The safety scanner of a delivery robot looks out through a slot above the base plate. This part holds it at the right height.

- Datum: the scanner's vertical axis, and the floor.
- The scanner's base is 60 mm square and 48 mm high, with four M3 threads on a 40 mm square in its underside. Its top must be level with the slot's floor, at 160 mm.
- The base plate's top face is at 51 mm. It has two M5 threads, 52 mm to the left and right of the axis.
- Scanner mass 250 g. It must not shift when the robot crosses sills, as its fields protect people.
- The scanner is fitted on the bench, and the unit then goes in from the front; its fixings are driven from above.
- 200 a year.

The scanner's underside has to sit at 160 - 48 = 112 mm, which is 61 mm above the plate. A strip of 2 mm steel bent to a hat bridges that in one piece: a top at 112 mm, two upright legs and two feet. It is 60 mm wide, like the scanner.

The M3 screws go in from below, through 3.4 mm holes in the top. The hat is open front and back, so there is room for the key on the bench. The legs stand just outside the scanner, 72 mm apart inside, and the feet turn outward. That leaves the two M5 heads, at 52 mm from the axis, clear for a driver from above.

Laser cutting and four bends need no special tool. Zinc plating protects the part, which is screwed in and not welded.

The model, in build123d:

```python
"""Lidar bracket."""

from build123d import *

SLOT_Z = (160, 230)
LIDAR = (60, 48, 62)
LIDAR_HOLES = 40
BASE_Z = (46, 51)  # chassis plate
LIDAR_SCREW_Y = 52
BRACKET_T = 2
UP, DOWN = (Align.CENTER, Align.CENTER, Align.MIN), (Align.CENTER, Align.CENTER, Align.MAX)
SIDES = (1, -1)  # left, right


def outline(points):
    """A sketch through corners (x, y) or (x, y, radius)."""
    if sum(a[0] * b[1] - a[1] * b[0] for a, b in zip(points, points[1:] + points[:1])) < 0:
        points = points[::-1]
    with BuildSketch() as sketch:
        Polygon(*[p[:2] for p in points], align=None)
        for x, y, radius in (p for p in points if len(p) == 3):
            fillet(sketch.vertices().sort_by_distance((x, y))[0], radius)
    return sketch.sketch


def both_sides(points, axis=1):
    """Half an outline, closed by its mirror image in that coordinate."""
    return points + [tuple(-v if i == axis else v for i, v in enumerate(p)) for p in reversed(points)]


def prism(sketch, plane, start, end):
    """A sketch on a plane, drawn out along the plane's normal."""
    with BuildPart() as solid:
        with BuildSketch(plane.offset(start)):
            add(sketch)
        extrude(amount=end - start, dir=plane.z_dir)
    return solid.part


def square(pitch, x=0, y=0):
    return [(x + a * pitch / 2, y + b * pitch / 2) for a in SIDES for b in SIDES]


def folded(path, t, radius):
    """Section of bent sheet: path runs along one face, and the metal lies to its left."""
    points = [Vector(p) for p in path]
    lefts = [Vector(-(b - a).Y, (b - a).X).normalized() for a, b in zip(points, points[1:])]
    near, far = [], []
    for p, m, n in zip(points, lefts[:1] + lefts, lefts + lefts[-1:]):
        q, turn = p + (m + n) * (t / (1 + m.dot(n))), (m.cross(n).Z > 0.01) - (m.cross(n).Z < -0.01)
        near.append((p.X, p.Y, radius + t * (turn > 0))[: 2 + abs(turn)])
        far.append((q.X, q.Y, radius + t * (turn < 0))[: 2 + abs(turn)])
    return outline(near + far[::-1])


def hat(half, foot, top, screw_y, wide, t):
    """A strip bent to a hat, with a screw hole in each foot."""
    with BuildPart() as strip:
        add(prism(folded(both_sides([(-screw_y - 10, foot), (16 - screw_y, foot), (-half, top - t)], 0), t, t), Plane.YZ, -wide / 2, wide / 2))
        with Locations(*[(0, s * screw_y, foot) for s in SIDES]):
            Cylinder(5.5 / 2, t, align=UP, mode=Mode.SUBTRACT)
    return strip.part


top = SLOT_Z[0] - LIDAR[1]
with BuildPart() as bracket:
    add(hat(LIDAR[0] / 2 + 6, BASE_Z[1], top, LIDAR_SCREW_Y, LIDAR[0], BRACKET_T))
    with Locations(*[(*p, top) for p in square(LIDAR_HOLES)]):
        Cylinder(3.4 / 2, BRACKET_T, align=DOWN, mode=Mode.SUBTRACT)

result = bracket.part
```
